This is one half of a cart axle's oil-filled gear case. Datum: axle centre on the joint face; x forward, y down, z outward. Sizes in mm.

- Countershaft at (71.9, -23.4). Final gear, radius 63.5, and pinion turn within z 2 to 22; the gear's screw heads, within radius 34.5, reach z 27.
- Bearings: axle 47 x 12 from z 30; countershaft 32 x 10 from z 26. Each shaft needs 0.3 end float, shared by both halves.
- Shaft seal 30 x 7 from z 45.5. Axle tube: pilot 48 x 3, face at z 56, four M6 on a 68 circle; it brings 170 N m of bending.
- The other half's cavity wraps radii 67, 47 and 47 at axle, countershaft and (84.9, -72.1). M6 screws from this side: (121.5, -119.7), (37.3, -108.6), (132.5, -35.6), (109.3, 18.3), (-40.3, -64.5), (-76, 0), (-38, 65.8), (35.7, 67.1). Dowels, 6: (-65.8, 38), (124.8, -5.1).
- Oil level 5 below the axle; fill, vent, drain.
- 300 yearly; halves interchange.

A deep, closed shape at 300 a year suits a sand casting in A356, machined only where something seats. Walls are 6 mm at the joint, with 1.5 degrees of draft and 4 mm radii, and machined faces carry 1.5 mm of stock. The cavity narrows with the draft and still leaves 2.9 mm round the final gear.

The axle's bearing seat, seal bore and tube pilot are coaxial. The bearing floors lie 0.15 mm beyond the bearings, this half's share of the float. A raised boss gives the tube's M6 screws 14 mm of thread. The floor round it stays as cast, 6.5 mm thick, and must be load-tested at 170 N m.

One dowel has a round hole and places the half. The other has a slot, 6.03 x 7 mm, pointing at the first: it only stops rotation, so any two halves go together.

Three inner bosses give M10 x 1 plugs 11 mm of thread. The level hole is centred at axle height, so its lower edge sets the oil 5 mm below.

CAD program (CadQuery, mm):

```python
"""Far case."""

import math
import cadquery as cq

CLEAR = {3: 3.4, 4: 4.5, 5: 5.5, 6: 6.6, 8: 9, 10: 11, 12: 12.5}  # clearance holes
SLIDE = 0.03
LEAD = 0.5  # lead-in chamfer
CAST_R = 4
HELIX = 15
MOTOR_PINION = dict(module=1.25, teeth=13, shift=0.3, helix=HELIX, z0=8, z1=26)
FIRST_WHEEL = dict(module=1.25, teeth=65, shift=-0.3, helix=-HELIX, z0=9, z1=23)
FINAL_PINION = dict(module=2, teeth=13, shift=0.3, helix=-HELIX, z0=-22, z1=-2)
FINAL_GEAR = dict(module=2, teeth=60, shift=-0.3, helix=HELIX, z0=-21, z1=-3)
COUNTER_WAY, MOTOR_WAY = 18, 75


def pitch_radius(gear):
    return gear["module"] * gear["teeth"] / math.cos(math.radians(gear["helix"])) / 2


def polar(radius, angle, centre=(0, 0)):
    return (centre[0] + radius * math.cos(math.radians(angle)), centre[1] + radius * math.sin(math.radians(angle)))


COUNTER_AT = polar(pitch_radius(FINAL_GEAR) + pitch_radius(FINAL_PINION), COUNTER_WAY)
MOTOR_AT = polar(pitch_radius(FIRST_WHEEL) + pitch_radius(MOTOR_PINION), MOTOR_WAY, COUNTER_AT)
BEARINGS = {"6201": (12, 32, 10), "6005": (25, 47, 12), "6204": (20, 47, 14)}
CASE_WALL, CASE_STOCK, CASE_DRAFT = 6, 1.5, 1.5
SPLIT_Z, CASE_FLOOR, CASE_FACE, BOSS_FACE = 0, 37, 42, 56  # the halves close metal to metal
COUNTER_SEAT, CAGE_SEAT = 26, 30  # where the bearings begin
COUNTER_END, CAGE_TIP = COUNTER_SEAT + BEARINGS["6201"][2], CAGE_SEAT + BEARINGS["6005"][2]
END_FLOAT = 0.3  # of each shaft with its bearings, between the floors of their seats
CASE_ROOMS = [((0, 0), 67), (COUNTER_AT, 47), (MOTOR_AT, 47)]
BOSS_R, CAGE_BOSS_R, COUNTER_BOSS_R, LUG_R, SPOT_D = 41, 30, 22, 9, 22
SEAL_OD = 30
SEAL_Z = 45.5
SEAL_LIP_D = 26
PILOT_D = 48
PILOT_DEPTH = 3
FLANGE_PCD = 68
MOTOR_PCD = 120
MOTOR_EAR_WAY = 52.5
MOTOR_EARS = [polar(MOTOR_PCD / 2, MOTOR_EAR_WAY + 90 * k, MOTOR_AT) for k in range(4)]
LUG_PCR = CASE_ROOMS[0][1] + 9
CASE_SCREWS = [MOTOR_EARS[0], MOTOR_EARS[1], MOTOR_EARS[3], polar(56, -48, COUNTER_AT)] + [polar(LUG_PCR, a) for a in (122, 180, 240, 298)]
CASE_DOWELS = [polar(LUG_PCR, 210), polar(56, -19, COUNTER_AT)]
FLANGE_SCREWS = [polar(FLANGE_PCD / 2, 45 + 90 * k) for k in range(4)]
TAP_DEPTH, DRILL_DEPTH, DOWEL_D, DOWEL_DEPTH = 14, 16, 6, 9
DOWEL_SLOT = (DOWEL_D + 1, DOWEL_D + SLIDE)  # the first dowel places the far half; the second stands in a slot, and only keeps it from turning
DRAIN_AT, LEVEL_AT, BREATHER_AT = (0, -55), (-55, 0), polar(28, 90, MOTOR_AT)  # filled to the level plug, the first wheel dips 15 and the cage 30
OIL_PLUGS, PLUG_D, PLUG_BOSS = [DRAIN_AT, LEVEL_AT, BREATHER_AT], 10, 31


def turned(*corners):
    """A round piece from the corners (radius, z) of its section."""
    return cq.Workplane("XZ").polyline(corners).close().revolve(360, (0, 0), (0, 1))


def placed(piece, places):
    """Copies of a piece at the places."""
    return cq.Workplane().pushPoints(places).eachpoint(lambda loc: piece.val().moved(loc))


def mouth(d, z, inward, lead=LEAD):
    """Corners of the chamfered mouth of a bore at z, from the face into the bore."""
    return [(d / 2 + lead, z), (d / 2, z + inward * lead)]


def hull(*circles):
    """A taut line round circles (centre, radius), given counterclockwise."""
    normals = [math.degrees(math.atan2(q[1] - p[1], q[0] - p[0]) - math.acos((a - b) / math.dist(p, q))) for (p, a), (q, b) in zip(circles, [*circles[1:], circles[0]])]
    line = cq.Workplane().moveTo(*polar(circles[0][1], normals[-1], circles[0][0]))
    for k, (centre, radius) in enumerate(circles):
        after, after_radius = circles[(k + 1) % len(circles)]
        middle = normals[k - 1] + (normals[k] - normals[k - 1]) % 360 / 2
        line = line.threePointArc(polar(radius, middle, centre), polar(radius, normals[k], centre))
        line = line.lineTo(*polar(after_radius, normals[k], after))
    return line.close().val()


def drilled(places, z, d, depth, thread, way=-1):
    """Blind holes from the face z, with the drill's point; thread is (diameter, depth)."""
    corners = [(0, 0), (thread[0] / 2, 0), (thread[0] / 2, thread[1]), (d / 2, thread[1])]
    corners += [(d / 2, depth), (0, depth + d / 2 * math.tan(math.radians(20)))]
    return placed(turned(*[(r, z + way * h) for r, h in corners]), places)


def handed(places):
    """Places in the far half's own frame; it is turned over."""
    return [(x, -y) for x, y in places]


def case_room(more=0):
    circles = [((x, -y), r + more) for (x, y), r in CASE_ROOMS]
    return hull(*circles[::-1])


def case_outline(more=0):
    """The outline with its lugs, grown by more; the hollow corners tighten as it grows."""
    lugs = [
        cq.Face.makeFromWires(cq.Wire.makeCircle(LUG_R + more, cq.Vector(x, y, 0), cq.Vector(0, 0, 1)))
        for x, y in handed(CASE_SCREWS + CASE_DOWELS)
    ]
    face = cq.Face.makeFromWires(case_room(CASE_WALL + more)).fuse(*lugs).clean().Faces()[0]
    edges = face.Edges()

    def is_corner(vertex):
        ways = [e.tangentAt(t) for e in edges for t in (0, 1) if (e.positionAt(t) - vertex.Center()).Length < 1e-4]
        return ways[0].cross(ways[1]).Length > 0.1

    return face.fillet2D(CAST_R - more, [v for v in face.Vertices() if is_corner(v)]).outerWire()


def drafted(outline, z0, z1, way):
    """An outline drawn up from z0 to z1; from the joint face it narrows (way 1) or widens by the case's draft."""
    slope = math.tan(math.radians(CASE_DRAFT))
    wires = [outline(-way * (z - SPLIT_Z) * slope).moved(cq.Location((0, 0, z))) for z in (z0, z1)]
    return cq.Workplane(obj=cq.Solid.makeLoft(wires, True))


def cast_boss(r, root, top):
    """A round boss from the face root to the face top, with draft and a flared foot."""
    lean = math.radians(2 * CASE_DRAFT)
    way, slope = math.copysign(1, top - root), abs(top - root) * math.tan(lean)
    foot = r + slope + CAST_R + 0.2
    reach = CAST_R * math.tan((math.pi / 2 - lean) / 2)  # of the foot's radius along its two sides
    return (
        cq.Workplane("XZ")
        .moveTo(0, root - way)
        .lineTo(foot, root - way)
        .lineTo(foot, root)
        .lineTo(r + slope + reach, root)
        .tangentArcPoint((r + slope - reach * math.sin(lean), root + way * reach * math.cos(lean)), relative=False)
        .lineTo(r, top)
        .lineTo(0, top)
        .close()
        .revolve(360, (0, 0), (0, 1))
    )


def case_casting():
    """The case half as cast, parted at its outer face, with stock on the outer face and the bosses."""
    low, high = SPLIT_Z - CASE_STOCK, CASE_FACE + CASE_STOCK
    room = drafted(case_room, low, CASE_FLOOR, 1).faces(">Z").edges().fillet(CAST_R)
    return (
        drafted(case_outline, SPLIT_Z, high, -1)
        .cut(room)
        .union(cast_boss(BOSS_R, high, BOSS_FACE + CASE_STOCK))
        .union(cast_boss(CAGE_BOSS_R, CASE_FLOOR, CAGE_SEAT - CASE_STOCK))
        .union(placed(cast_boss(COUNTER_BOSS_R, CASE_FLOOR, COUNTER_SEAT - CASE_STOCK), handed([COUNTER_AT])))
        .union(placed(cast_boss(LUG_R, CASE_FLOOR, PLUG_BOSS), handed(OIL_PLUGS)))  # thread length for the plugs
    )


CAGE_OD, COUNTER_OD = BEARINGS["6005"][1], BEARINGS["6201"][1]
CAGE_SHOULDER, COUNTER_FLOOR = CAGE_TIP + END_FLOAT / 2, COUNTER_END + END_FLOAT / 2
CAGE_RELIEF, COUNTER_RELIEF, PILOT_Z = 39, 24, BOSS_FACE - PILOT_DEPTH
CAGE_FACING, COUNTER_FACING = 64, 68


def case_half():
    counter = handed([COUNTER_AT])
    axle_bore = [(0, CAGE_SEAT), *mouth(CAGE_OD, CAGE_SEAT, 1), (CAGE_OD / 2, CAGE_SHOULDER), (CAGE_RELIEF / 2, CAGE_SHOULDER), (CAGE_RELIEF / 2, CAGE_SHOULDER + 1)]
    axle_bore += [(SEAL_LIP_D / 2, CAGE_SHOULDER + 1), (SEAL_LIP_D / 2, SEAL_Z), (SEAL_OD / 2, SEAL_Z), *mouth(SEAL_OD, PILOT_Z, -1)[::-1], (PILOT_D / 2, PILOT_Z), *mouth(PILOT_D, BOSS_FACE, -1)[::-1], (0, BOSS_FACE)]
    counter_bore = [(0, COUNTER_SEAT), *mouth(COUNTER_OD, COUNTER_SEAT, 1), (COUNTER_OD / 2, COUNTER_FLOOR), (COUNTER_RELIEF / 2, COUNTER_FLOOR), (COUNTER_RELIEF / 2, COUNTER_FLOOR + 1), (0, COUNTER_FLOOR + 1)]
    half = case_casting().cut(cq.Workplane(origin=(0, 0, BOSS_FACE)).circle(BOSS_R + CAST_R).extrude(2 * CASE_STOCK))
    for places in (CASE_SCREWS, OIL_PLUGS):
        half = half.cut(
            cq.Workplane(origin=(0, 0, CASE_FACE)).pushPoints(handed(places)).circle(SPOT_D / 2).extrude(BOSS_FACE - CASE_FACE)
        )
    return (
        half.cut(cq.Workplane(origin=(0, 0, CAGE_SEAT)).circle(CAGE_FACING / 2).extrude(-2 * CASE_STOCK))
        .cut(cq.Workplane(origin=(*counter[0], COUNTER_SEAT)).circle(COUNTER_FACING / 2).extrude(-2 * CASE_STOCK))
        .cut(turned(*axle_bore))
        .cut(placed(turned(*counter_bore), counter))
        .cut(drilled(FLANGE_SCREWS, BOSS_FACE, 5, DRILL_DEPTH, (6, TAP_DEPTH)))
        .cut(drilled(handed(CASE_DOWELS), SPLIT_Z, DOWEL_D - 0.2, BOSS_FACE, (DOWEL_D, DOWEL_DEPTH), way=1))
    )


def dowel_slot():
    """It points at the first dowel."""
    first, second = handed(CASE_DOWELS)
    angle = math.degrees(math.atan2(second[1] - first[1], second[0] - first[0]))
    return cq.Workplane(origin=(*second, SPLIT_Z)).slot2D(*DOWEL_SLOT, angle).extrude(DOWEL_DEPTH)


half = case_half().cut(dowel_slot())
for d, places in ((CLEAR[6], CASE_SCREWS), (PLUG_D, OIL_PLUGS)):
    half = half.cut(cq.Workplane().pushPoints(handed(places)).circle(d / 2).extrude(CASE_FACE))

result = half
```
